Each of the two arm frames in a scissor lift rolls on a pair of wheels, and I want one shaft design that serves both frames. Positions are from the shaft's middle, the same on each side.

One frame's arms lie from 130 to 150 mm, the other's from 162 to 182; both are bored 30 mm. The rollers turn on the shaft in 30 mm lined bushes from 193 to 223, and their necks reach 244. Outside each neck come 0.3 mm of play and a 4 mm shim pack, which must be held from running off. The side walls stand at 258 mm. On each side a collar, screwed to the shaft between arm and roller, keeps the shaft from sliding endways.

One roller can carry 5 kN. Movement is slow, nearly two turns each way per lift, about 80 lifts a shift, indoors. We'll need 80 shafts a year.

The wider gap decides the strength. In the inner frame the roller's load acts at 208 mm and the arm's face is at 150, so the lever is 58 mm. Bending in a 30 mm shaft is 5,000 × 58 / 2,650 mm³ = 109 MPa, which a plain solid bar takes.

The bushes run directly on the shaft, so I cut it from hardened shafting, ground to 29.96 mm. Bush pressure is only 5,000 / (30 × 30) = 5.6 MPa.

A groove 1.6 mm wide and 28.6 mm in diameter starts 248.3 mm from the middle on each side, right after the shim pack. It takes a standard 30 mm circlip. The shaft ends at 254 mm, which leaves 4 mm of metal outside the groove and 4 mm to the wall. With no steps or flats, it fits either frame and either way round.

CAD program (FreeCAD, mm):

```python
"""Axle."""

import FreeCAD as App
import Part
from FreeCAD import Vector

PIN_D = 30
PIN_FIT = 0.04
SHIM = (30.1, 42, 4)
GROOVE_D = 28.6
GROOVE_W = 1.6
ROLLER_Y = 193
ROLLER_PLAY = 0.3
ROLLER_L = 51
AXLE_L = 508
AXLE_GROOVE = ROLLER_Y + ROLLER_L + ROLLER_PLAY + SHIM[2]


def lathe_outline(*steps):
    """Half a section through the z axis, from (diameter, z) corners."""
    points = [Vector(d / 2, 0, z) for d, z in steps]
    return Part.Face(Part.makePolygon(points + [points[0]]))


d = PIN_D - PIN_FIT
half = [(d, AXLE_GROOVE), (GROOVE_D, AXLE_GROOVE), (GROOVE_D, AXLE_GROOVE + GROOVE_W), (d, AXLE_GROOVE + GROOVE_W), (d, AXLE_L / 2 - 1), (PIN_D - 2, AXLE_L / 2),
    (0, AXLE_L / 2)]
axle = lathe_outline(*half, *[(d, -z) for d, z in reversed(half)]).revolve(Vector(0, 0, 0), Vector(0, 0, 1), 360)

result = axle
Part.show(result)
```
